The body of a small robot gripper carries two swinging jaws and houses the pistons that drive them. Measure from midway between the jaw pivots, x to the rear. The jaws, 6.35 mm thick, turn on 2.5 × 12 mm hardened dowels 8.5 mm to each side, and their heels must stop on a face at x = 4.5; ahead of x = −16 they widen and need the room. Two opposed pistons for a 10 mm bore, each 6 mm long, lie across at x = 14 and move 5.6 mm outward from the middle; the jaw tails pass 12 mm or more from the centre plane and dip into the bore's ends. Two M4 bracket screws sit at x = 31, 10 mm apart, 6.7 mm from the rear face, where an M5 air fitting enters. A 4 mm round magnetic switch lies parallel to the pistons, within 10 mm of their axis. Air reaches 8 bar with no throttle in the line, each dowel carries up to 192 N, and 1,500 bodies are needed yearly.

Aluminium 6061-T6 is light and cuts well. The body is turned from bar to 25 mm, milled and hard anodised, which gives the bore a surface for the seals. Flats 13 mm apart leave two 3.25 mm cheeks beside a 6.5 mm slot for the jaws.

The slot runs round a core that ends 11.6 mm from the centre plane, so the tails can reach over it while about 5 mm of each piston stays guided at full stroke. The bore goes straight through in one pass, with lead-ins for the seals and 1.5 mm of wall to the flats.

With no throttle in the line, the jaws would slam. The 2.2 mm airway therefore stops short of the bore, and a 0.5 mm orifice, 1 mm long, finishes the way.

The switch groove is 4.1 mm round with a 2.7 mm mouth, so it holds the switch. Each dowel is tight in the upper cheek (2.485 mm) and slips through the lower (2.52 mm), so pressing it in needn't squeeze the fork. All four dowel holes must be plugged for anodising: the coat would take about 0.025 mm off each, and the lower ones, at 2.495 mm, would grip the dowels too.

CAD program (build123d, mm):

```python
"""Body."""

from math import sqrt
from build123d import *

BODY_D = 25
BODY_T = 13
BODY_L = 48
NOSE_X = -10.3
REAR_X = NOSE_X + BODY_L
NOSE_R = 25
NOSE_EDGE_R = 2
EDGE_BREAK = 0.3
PIVOT_Y = 8.5
SLOT_W = 6.5
SLOT_ROOT_X = 4.5
SLOT_FLOOR_Y = 11.6
SLOT_CORNER_R = 3
MOUNT_X = 31
MOUNT_PITCH = 10
MOUNT_D = 4  # M4 x 0.7 through, for the tool's bracket
MOUNT_CHAMFER = 0.2
GROOVE_X = 21
GROOVE_D = 4.1
GROOVE_MOUTH = 2.7
GROOVE_DEPTH = 3.9
GROOVE_Z = BODY_T / 2 - GROOVE_DEPTH + GROOVE_D / 2
BORE_X = 14
BORE_D = 10  # right through, polished to Ra 0.4 after anodising, and greased
MOUTH_D = 10.6
BORE_LEAD = 0.5  # 30 degree lead-in for the seal
PORT_D = 5  # M5 x 0.8 air port for a push-in fitting with gasket
PORT_PITCH = 0.8
PORT_DEPTH = 5
PORT_DRILL_DEPTH = 7.5
AIRWAY_D = 2.2  # from the port to just short of the bore
AIRWAY_END_X = 20.5
ORIFICE_D = 0.5  # fixed throttle into the bore, between the two seals: it brakes the jaws both ways
ORIFICE_END_X = 18.5
DRILL_POINT = 0.3  # length of a 118 degree point, in diameters
PIN_SEAT_D = 2.485  # upper cheek: 2.5 P7, 0.008 to 0.024 tight
PIN_SEAT_CHAMFER = 0.15
PIN_GUIDE_D = 2.52  # lower cheek: a slip fit
LEAD_IN = 0.3


def body_profile():
    """Half section of the turned blank: domed nose, barrel and rear face."""
    radius = BODY_D / 2
    rim_x = NOSE_X + NOSE_R - sqrt(NOSE_R**2 - radius**2)
    with BuildSketch() as profile:
        with BuildLine():
            RadiusArc((NOSE_X, 0), (rim_x, radius), NOSE_R)
            Polyline((rim_x, radius), (REAR_X, radius), (REAR_X, 0), (NOSE_X, 0))
        make_face()
        fillet(profile.vertices().group_by(Axis.Y)[-1].sort_by(Axis.X)[0], NOSE_EDGE_R)
        chamfer(profile.vertices().group_by(Axis.Y)[-1].sort_by(Axis.X)[-1], EDGE_BREAK)
    return profile.sketch


faces = [Plane.XY.offset(BODY_T / 2), Plane.YX.offset(BODY_T / 2)]
port_drill_r = (PORT_D - PORT_PITCH) / 2
airway_r, orifice_r = AIRWAY_D / 2, ORIFICE_D / 2
with BuildPart() as body:
    revolve(body_profile(), Axis.X)
    for face in faces:
        split(bisect_by=face, keep=Keep.BOTTOM)

    # Jaw slot, round the core that holds the cylinder
    with BuildSketch():
        with Locations((BORE_X, 0)):
            Rectangle(BORE_X - NOSE_X + 1, BODY_D + 2, align=(Align.MAX, Align.CENTER))
        with Locations((SLOT_ROOT_X, 0)):
            RectangleRounded(REAR_X, 2 * SLOT_FLOOR_Y, SLOT_CORNER_R, align=(Align.MIN, Align.CENTER), mode=Mode.SUBTRACT)
    extrude(amount=SLOT_W / 2, both=True, mode=Mode.SUBTRACT)

    # Cross bore, with a lead-in at both flanks
    with BuildSketch():
        with Locations((BORE_X, 0)):
            Polygon((0, 0), (BORE_D / 2, 0), (BORE_D / 2, SLOT_FLOOR_Y - BORE_LEAD),
                    (MOUTH_D / 2, SLOT_FLOOR_Y), (MOUTH_D / 2, BODY_D), (0, BODY_D), align=None)
        mirror(about=Plane.XZ)
    revolve(axis=Axis((BORE_X, 0, 0), (0, 1, 0)), mode=Mode.SUBTRACT)

    # Air port, airway and orifice
    with BuildSketch(Plane.XZ):
        Polygon((REAR_X, 0), (REAR_X, PORT_D / 2 + MOUNT_CHAMFER), (REAR_X - MOUNT_CHAMFER, PORT_D / 2),
                (REAR_X - PORT_DEPTH, PORT_D / 2), (REAR_X - PORT_DEPTH, port_drill_r),
                (REAR_X - PORT_DRILL_DEPTH, port_drill_r),
                (REAR_X - PORT_DRILL_DEPTH - 2 * DRILL_POINT * (port_drill_r - airway_r), airway_r),
                (AIRWAY_END_X, airway_r), (AIRWAY_END_X - 2 * DRILL_POINT * (airway_r - orifice_r), orifice_r),
                (ORIFICE_END_X, orifice_r), (ORIFICE_END_X, 0), align=None)
    revolve(axis=Axis.X, mode=Mode.SUBTRACT)

    # Switch groove
    with BuildSketch(Plane.XZ):
        with Locations((GROOVE_X, GROOVE_Z)):
            Circle(GROOVE_D / 2)
            Rectangle(GROOVE_MOUTH, GROOVE_D, align=(Align.CENTER, Align.MIN))
    extrude(amount=BODY_D, both=True, mode=Mode.SUBTRACT)

    # Pin seats in the upper cheek, their guides in the lower one, and the mounting holes, all chamfered
    for turn, d, mouth in ((0, PIN_SEAT_D, PIN_SEAT_CHAMFER), (180, PIN_GUIDE_D, LEAD_IN)):
        with Locations(Rot(X=turn) * Pos(0, 0, BODY_T / 2)):
            with GridLocations(0, 2 * PIVOT_Y, 1, 2):
                CounterSinkHole(d / 2, d / 2 + mouth, BODY_T / 2, 90)
            with Locations((MOUNT_X, 0)), GridLocations(0, MOUNT_PITCH, 1, 2):
                CounterSinkHole(MOUNT_D / 2, MOUNT_D / 2 + MOUNT_CHAMFER, counter_sink_angle=90)

result = body.part
```
